At the wire feeder the torch cable ends in a plug, and that plug is yours. Take z = 0 at the face of the feeder's outlet, running into the cable.

The outlet has a 12 mm socket, 16 mm deep. An M5 set screw enters it from the side, 5 mm below the face, and its flat end stops 5 mm from the axis. The owner must be able to pull the cable off with one key.

The cable's jacket is 46 mm outside with a 4 mm wall. It starts at z 3 and is held by a crimp ring 10 mm long. A 4 mm liner with the welding wire in it has to pass straight through on the axis.

If the wire jams, or somebody tugs at the cable, the plug must hold 300 N lengthwise. It is used in a dusty workshop. Quantity: 150 a year.

Every surface is round about the liner's axis, so this is a turned part, from 6061-T6 bar, powder coated with the pin and the bore masked.

The pin is 11.95 mm across and 15.7 mm long. It ends 0.3 mm short of the socket's floor, so the flange, not the pin, seats on the outlet. A groove 1 mm deep from z -7.7 to -2.3 takes the set screw. A plain pin would hold only by friction. Here the groove's wall bears on the screw. The wall is flat and the screw round, so they touch first along a short line, and the alloy yields there until the patch is big enough: at its yield strength of 276 MPa that takes 300 / 276 = 1.1 mm², out of the roughly 3.5 mm² by which the screw's chamfered end overlaps the wall. So the plug holds, but a full 300 N tug may leave a dent a few tenths of a millimetre deep in the groove's wall.

The flange is 44 mm across and 3 mm thick, and stops the jacket. Behind it a 38 mm spigot, 15 mm long, fills the jacket's bore. Two grooves, 2 mm wide and 0.8 mm deep, lie under the crimp ring, so the rubber is pressed into them and cannot slide off. The spigot's end is chamfered 1.5 mm to start the jacket.

The 4.2 mm bore guides the liner with 0.1 mm all round. A powder coat of 0.06 to 0.08 mm would take up most of that, so the bore is plugged for coating.

The part in CadQuery (millimetres):

```python
"""Conduit plug."""

import cadquery as cq

LEAD = 0.5  # lead-in chamfer
PLAY = 0.05
HOSE = 46
TORCH_LINER = 4

# the ends of the torch cable
TAIL_FLANGE = 3
TAIL_SPIGOT = 38
TAIL_LENGTH = 15
TAIL_PIN = 12
TAIL_PIN_LENGTH = 16

RIBS = [(TAIL_FLANGE + z, TAIL_FLANGE + z + 2) for z in (2, 6)]
PIN_GROOVE = (-7.7, -2.3)

bore = TORCH_LINER / 2 + 0.1
pin = (TAIL_PIN - PLAY) / 2
tip = 0.3 - TAIL_PIN_LENGTH
z0, z1 = PIN_GROOVE
flange = (HOSE - 2) / 2
r, end = TAIL_SPIGOT / 2, TAIL_FLANGE + TAIL_LENGTH
grooves = [point for a, b in RIBS for point in ((r, a), (r - 0.8, a), (r - 0.8, b), (r, b))]

# (radius, z) corners
conduit_plug_section = [
    (bore, tip),
    (pin - 1, tip),
    (pin, tip + 1),
    (pin, z0),
    (pin - 1, z0),
    (pin - 1, z1),
    (pin, z1),
    (pin, 0),
    (flange - LEAD, 0),
    (flange, LEAD),
    (flange, TAIL_FLANGE - LEAD),
    (flange - LEAD, TAIL_FLANGE),
    (r, TAIL_FLANGE),
    *grooves,
    (r, end - 1.5),
    (r - 1.5, end),
    (bore, end),
]

result = (
    cq.Workplane("XZ")
    .polyline(conduit_plug_section)
    .close()
    .revolve(360, (0, 0, 0), (0, 1, 0))
)
```
